Where a robot's cable harness leaves its turning frame, a slit rubber disc, 152 mm across and 10 mm thick, grips the lines. A part on top must squeeze the disc to 8 mm, the height of four spacers 10 mm across that stand in it on a 130 mm circle, over M5 threads. The lines pass through within 75 mm of width, sway a little as the robot moves, and mustn't rub on an edge. The boss underneath is flat for 154 mm, round a 108 mm hole that the lines come up through. The place is dusty and sometimes splashed; the yearly number is 1,500.

A flat ring does this: 152 mm outside, to cover the whole rubber disc, and 88 mm inside, which leaves 6.5 mm round the lines. It is laser-cut from 4 mm S235, deburred because cables pass close by, and zinc plated.

Four 5.5 mm holes sit over the spacers. The screws pull the ring down until it meets them, so the squeeze is always 2 mm, however hard the fitter turns. That holds outside the boss's 108 mm hole; the ring's inner 10 mm presses on rubber with nothing under it.

The screws are about 100 mm apart along the ring, and the rubber pushes up between them. Whether 4 mm stays flat enough there to close all the slits is for the first samples to show; thicker sheet would need longer screws at most. The samples must also show that the slits close over the boss's hole, where only the squeezed rubber around them pushes them shut; thicker sheet wouldn't help there.

The part in CadQuery (millimetres):

```python
"""Grommet ring."""

import math
import cadquery as cq

CLEAR = {3: 3.4, 4: 4.5, 5: 5.5, 6: 6.6, 8: 9, 10: 11, 12: 13.5, 16: 17.5, 20: 22, 24: 26}
SLEEVE_BORE = 88
GROMMET_D = 152
GROMMET_CIRCLE = 130
GROMMET_RING = 4


def polar(radius, angle):
    return radius * math.cos(math.radians(angle)), radius * math.sin(math.radians(angle))


def circle_of(count, diameter, start=0):
    return [polar(diameter / 2, start + 360 * k / count) for k in range(count)]


GROMMET_SCREWS = circle_of(4, GROMMET_CIRCLE, 45)

result = (
    cq.Workplane("XY")
    .circle(GROMMET_D / 2)
    .circle(SLEEVE_BORE / 2)
    .pushPoints(GROMMET_SCREWS)
    .circle(CLEAR[5] / 2)
    .extrude(GROMMET_RING)
)
```
